- Closes the open right side of a mop wringer's gear housing, keeps fingers out and carries the outer end of a gear sector.
- Datum: the housing's rim plane; y from the basket's middle, z from the feet.
- Rim: arched, about 3 mm wide, within y −80 to 180 and z 52 to 345.
- Sector journal: 32.5 mm at y 59, z 195.5, from 8.5 mm inside the plane to 2.2 mm outside; about 310 N radially.
- Rack: a ridge 18.8 mm wide at y 0 slides between z 78 and 300 and stands 1.5 mm outside the plane; keep it in line. Its cross arm, 2 mm inside the plane, comes down to z 56 over y ±63.5.
- Loose pins end 2.3 mm outside the plane and must stay in.
- Bosses for 4.2 mm tapping screws, 1 mm inside the plane: (−68.5, 85), (−65, 205), (−22, 303), (92, 265), (163, 123).
- Wet, detergent, 40 °C.
- 30,000 a year.

Most of this cover is a lid, but its inside has to locate moving pieces, so I mould it in polypropylene with everything in one shot. The shell is 5 mm deep with a 2.2 mm wall. Its inner face then lies 2.8 mm outside the rim plane and traps the loose pins with 0.5 mm to spare.

A ring bored 33 mm takes the journal with 0.5 mm of play. Two ribs 19.6 mm apart run beside the rack's ridge over its whole travel. They are 1.4 mm thick, to avoid sink marks outside.

A lip of the same thickness reaches 2.5 mm inside the housing's rim and locates the cover. Along the bottom it is left out, because the rack's arm comes down there, only 2 mm inside the plane.

Five cups reach down to the bosses and sink the screw heads below the surface. The outer edge is rounded to 3.5 mm.

The part in FreeCAD (millimetres):

```python
"""Right cover. Lies on the housing's rim: X is the product's y, Y its z, and Z points outward."""

import math
import FreeCAD as App
import Part
from FreeCAD import Vector

DRAFT, SEAT_DRAFT = 1, 0.6
PLAY = 0.3  # a side in the rack's channel; also between the bearing ring and the sector's web
FIT = 0.25  # a side, between mouldings that stand still
WALL = 4
RIM = 4
HOUSING_T = 23.5
FRONT, CHIN, SHOULDER, CROWN = -80, 58, 52, 345
BACK, NAPE, HIP = 180, 113, 80
RIM_SLOT_H = 105
OUTLINE = [(FRONT + 17, SHOULDER, 20), (HIP, SHOULDER, 7), (HIP, RIM_SLOT_H, 6), (BACK, RIM_SLOT_H, 7), (BACK, 157, 28),
           (NAPE, 198, 60), (NAPE, CROWN - 2, 68), (0, CROWN, 100), (FRONT, 267, 130), (FRONT, CHIN, 7)]
COVER_T, COVER_WALL, COVER_EDGE_R, RIB = 5, 2.2, 3.5, 1.4
LIP_H = 2.5
ANCHOR_Y, ANCHOR_Z = -22, 303  # the boss that also holds the spring
SCREWS = [(-68.5, 85), (-65, 205), (ANCHOR_Y, ANCHOR_Z), (92, 265), (163, RIM_SLOT_H + 18)]
SCREW_HOLE = 4.8
BOSS_TOP = 22.5
CUP_D = 9
PIN_Z = 156
FACE = 17
WEB = 4
STROKE = 90
SPINE_W = 19
SPINE_H = 144
ARM = 63.5
BEARING_D = 33
GEAR_X = WALL + 0.5 + FACE / 2  # middle plane of the gears, from the housing's inner face, which lies HOUSING_T inside the rim plane
SHAFT_Y = 59
SHAFT_Z = 195.5


def slope(angle):
    return math.tan(math.radians(angle))


def rounded(corners, inset, z):
    """A closed wire through corners (u, v, radius), counterclockwise at height z, moved inward by inset."""
    points = [Vector(u, v, z) for u, v, _ in corners]
    arcs = []
    for i, (_, _, radius) in enumerate(corners):
        corner = points[i]
        back = (points[i - 1] - corner).normalize()
        ahead = (points[(i + 1) % len(points)] - corner).normalize()
        half = back.getAngle(ahead) / 2
        inward = (back + ahead).normalize()
        center = corner + inward * (radius / math.sin(half))
        reach = radius / math.tan(half)
        # the radius shrinks at convex corners and grows at concave ones
        scale = 1 - math.copysign(inset, ahead.cross(back).z) / radius
        arc = [corner + back * reach, center - inward * radius, corner + ahead * reach]
        arcs.append([center + (p - center) * scale for p in arc])
    edges = []
    for i, arc in enumerate(arcs):
        edges.append(Part.LineSegment(arcs[i - 1][2], arc[0]).toShape())
        edges.append(Part.Arc(*arc).toShape())
    return Part.Wire(edges)


def post(points, d, z0, z1, draft=SEAT_DRAFT):
    """Bosses, pins or cores at points, d across at z0, that narrow toward z1 (widen, if the draft is negative)."""
    height = abs(z1 - z0)
    return [Part.makeCone(d / 2, d / 2 - height * slope(draft), height,
                          Vector(x, y, z0), Vector(0, 0, 1 if z1 > z0 else -1)) for x, y in points]


def block(x, y, width, length, z0, z1, draft):
    """A block centred on (x, y), width by length at z0, that narrows toward z1."""
    wires = []
    for z, inset in ((z0, 0), (z1, abs(z1 - z0) * slope(draft))):
        u, v = width / 2 - inset, length / 2 - inset
        wires.append(Part.makePolygon([Vector(x - u, y - v, z), Vector(x + u, y - v, z), Vector(x + u, y + v, z),
                                       Vector(x - u, y + v, z), Vector(x - u, y - v, z)]))
    return Part.makeLoft(wires, True, True)


def outline(inset, z0, z1, draft):
    """The side view of housing and cover, as a solid that narrows from z0 toward z1."""
    end_inset = inset + abs(z1 - z0) * slope(draft)
    return Part.makeLoft([rounded(OUTLINE, inset, z0), rounded(OUTLINE, end_inset, z1)], True, True)


taper, ceiling, seat = (HOUSING_T + 1) * slope(DRAFT), COVER_T - COVER_WALL, BOSS_TOP - HOUSING_T
lip = RIM - (HOUSING_T - WALL) * slope(DRAFT) + FIT

cover = outline(taper, 0, COVER_T, 2)
cover = cover.makeFillet(COVER_EDGE_R, [e for e in cover.Edges if e.CenterOfMass.z > COVER_T - 0.01])
cover = cover.cut(outline(taper + COVER_WALL, 0, ceiling, 10))

# lip inside the housing's rim, left out along the bottom
lip_ring = outline(lip, ceiling, -LIP_H, DRAFT).cut(outline(lip + RIB, ceiling, -LIP_H, -DRAFT))
cover = cover.fuse(lip_ring)
cover = cover.cut(block(0, SHOULDER + 3 * RIM / 2, 2 * (ARM + 1), 3 * RIM, 0, -LIP_H, -3))

# two ribs that hold the rack in its channel
rib_x = SPINE_W / 2 + PLAY + RIB / 2
rib_y0, rib_y1 = PIN_Z - STROKE - 5, PIN_Z + SPINE_H
rib_end = GEAR_X + FACE / 2 + 0.5 - HOUSING_T
cover = cover.fuse([block(x, (rib_y0 + rib_y1) / 2, RIB, rib_y1 - rib_y0, ceiling, rib_end, DRAFT)
                    for x in (-rib_x, rib_x)])

# outer bearing of the sector
shaft = [(SHAFT_Y, SHAFT_Z)]
web = GEAR_X + WEB / 2 - HOUSING_T
cover = cover.fuse(post(shaft, BEARING_D + 2 * COVER_WALL, ceiling, web + PLAY))
cover = cover.cut(post(shaft, BEARING_D, web, ceiling, DRAFT))

# cups for the screws' heads
cover = cover.fuse(post(SCREWS, CUP_D + 2 * COVER_WALL, ceiling, seat, DRAFT))
cover = cover.cut(post(SCREWS, CUP_D, COVER_T, seat + COVER_WALL, DRAFT))
cover = cover.cut([Part.makeCylinder(SCREW_HOLE / 2, 2 * COVER_T, Vector(x, y, -COVER_T)) for x, y in SCREWS])

result = cover.removeSplitter()
Part.show(result)
```
